Two motor drivers and a controller board stand upright on the front of a wall inside a tug, and should go in and out as one unit. Datum is the centre of a 310 x 134 mm window in that wall, x across, y up. M4 threads in the wall lie at (±167, -4) and (±167, 76). Cable grommets begin at x = ±178, and a shelf lies at y = -90. Switchgear in front hides everything below y = -22, save for gaps at x = -124 and -42.

Each driver is 75 mm wide and 118 high, weighs 0.3 kg and has two M4 screw holes 108 mm apart. The board is 150 x 100 mm, with holes for M3 screws at 140 x 90 mm, and needs 5 mm of air behind it. The tug shakes on floor joints. We make 300 a year.

The units together weigh little, so the plate's job is to hold threads and positions. It is a flat sheet of 4 mm S235, laser-cut and zinc-plated. In 4 mm an M4 thread has nearly six turns, so the drivers need no nuts behind the plate.

At 348 x 168 mm it covers the window, stays 4 mm from the grommets and ends 6 mm above the shelf. All four of its own screws stand above the switchgear, where a key reaches them.

The drivers stand at x = -124 and -42, in line with the gaps, so their lower screws can be turned with the switchgear in place. That leaves 7 mm between them. The board takes the rest, centred at x = 77, on four 10 mm standoffs pressed into reamed 4.2 mm holes, which leave 6 mm of air behind it. All the units can be fitted on the bench before the plate goes in.

The model, in CadQuery:

```python
"""Electrical plate."""

import cadquery as cq

WEB = 4
CLEAR = {3: 3.4, 4: 4.5, 5: 5.5, 6: 6.6, 8: 9, 10: 11}  # ISO 273 medium
BOTH = (-1, 1)
PANEL = (348, 168)
PANEL_SCREWS = [(side * 167, up) for side in BOTH for up in (-4, 76)]  # all above the switchgear
DRIVER_X = (-124, -42)
DRIVER_HOLES = 108
BOARD_X = 77
BOARD_HOLES = (140, 90)


def corners(across, along):
    return [(i * across / 2, j * along / 2) for i in BOTH for j in BOTH]


DRIVER_SCREWS = [(x, side * DRIVER_HOLES / 2) for x in DRIVER_X for side in BOTH]
BOARD_SCREWS = [(BOARD_X + x, y) for x, y in corners(*BOARD_HOLES)]
STANDOFF_D = 4.2

result = (
    cq.Workplane("XY")
    .rect(*PANEL)
    .extrude(WEB)
    .edges("|Z")
    .fillet(5)
    .faces(">Z")
    .workplane(origin=(0, 0, WEB))
    .pushPoints(PANEL_SCREWS)
    .hole(CLEAR[4])
    .pushPoints(DRIVER_SCREWS)
    .hole(4)
    .pushPoints(BOARD_SCREWS)
    .hole(STANDOFF_D)
)
```
